Four of these carry the control board of a small quadcopter and keep motor vibration from its motion sensor.
- Board: 1.6 mm thick, 4.0 mm holes, about 9 g in all.
- Screw: shoulder 3.0 mm across and 3.0 mm long, head 5 mm. The shoulder stops on the post, so the grommet and the board share exactly those 3.0 mm.
- Post under it: at least 5.7 mm across.
- Vibration from 290 Hz at hover to 830 Hz at top speed; knocks from every side.
- The board must touch neither screw nor post. Chips nearby get hot.
- Fitted by hand into the finished board; 80,000 a year.

Soft, heat-proof and stretchy enough to pull through a hole: that points to silicone, pressed in a mould.

The shape is a spool. Its waist is 4.0 mm across and 1.6 mm long, to fill the board's hole, and its bore is 3.0 mm for the screw's shoulder. That leaves 0.5 mm of rubber between board and screw against sideways knocks.

Each flange is 0.9 mm thick when free, so the piece is 3.4 mm high. The screw closes it to 3.0 mm, and each flange to 0.7 mm, a squeeze of 22%. The shoulder sets that, not the hand on the screwdriver, so all four corners are equally soft.

They are not soft enough to keep out the motors' vibration. The screw's head presses 7.1 mm² of rubber against the board and the post 10.3 mm². In silicone of 30 Shore A, at about 1.1 MPa, that makes 17.4 x 1.1 / 0.7 = 27 N/mm a grommet, and 9 g on four of them resonates at about 550 Hz, in the midst of the 290 to 830 Hz. Only above 1.41 times that, 780 Hz, do they weaken the vibration; near 550 Hz they magnify it. To work from 290 Hz up, a grommet may have 3.7 N/mm at most. Silicone of 10 Shore A still resonates at about 340 Hz, and flanges some 5 mm thick don't go on a 3.0 mm shoulder. So the control board's designer is asked for four notch filters in the flight program, one for each rotor. Each follows the speed that the rotor's motor controller reports, from 290 to 830 Hz, and takes that tone out of the sensor's signal. The vibration itself still reaches the sensor, so the board depends on those filters. The grommets are left with the knocks and the buzz above 780 Hz, and keep their plain shape.

The flanges are 5.4 mm across. They overlap the board by 0.7 mm all round and still strip out of the mould and through the hole. The upper rim is rounded by 0.3 mm.

The part in OpenSCAD (millimetres):

```openscad
// Grommet.

$fn = 96;

BOARD_T = 1.6;
BOARD_HOLE_D = 4;
GROMMET_D = 5.4;
GROMMET_FLANGE = 0.9;  // free; each flange is squeezed to 0.7
STEP_D = 3;
RIM_R = 0.3;

GROMMET_H = BOARD_T + 2 * GROMMET_FLANGE;

flange = GROMMET_D / 2;
waist = BOARD_HOLE_D / 2;

// An outline in radius and z, revolved.
rotate_extrude()
    polygon(concat(
        [
            [STEP_D / 2, 0],
            [flange, 0],
            [flange, GROMMET_FLANGE],
            [waist, GROMMET_FLANGE],
            [waist, GROMMET_FLANGE + BOARD_T],
            [flange, GROMMET_FLANGE + BOARD_T]
        ],
        [for (i = [0 : 24])
            let (a = 90 * i / 24)
            [flange - RIM_R + RIM_R * cos(a), GROMMET_H - RIM_R + RIM_R * sin(a)]],
        [[STEP_D / 2, GROMMET_H]]
    ));
```
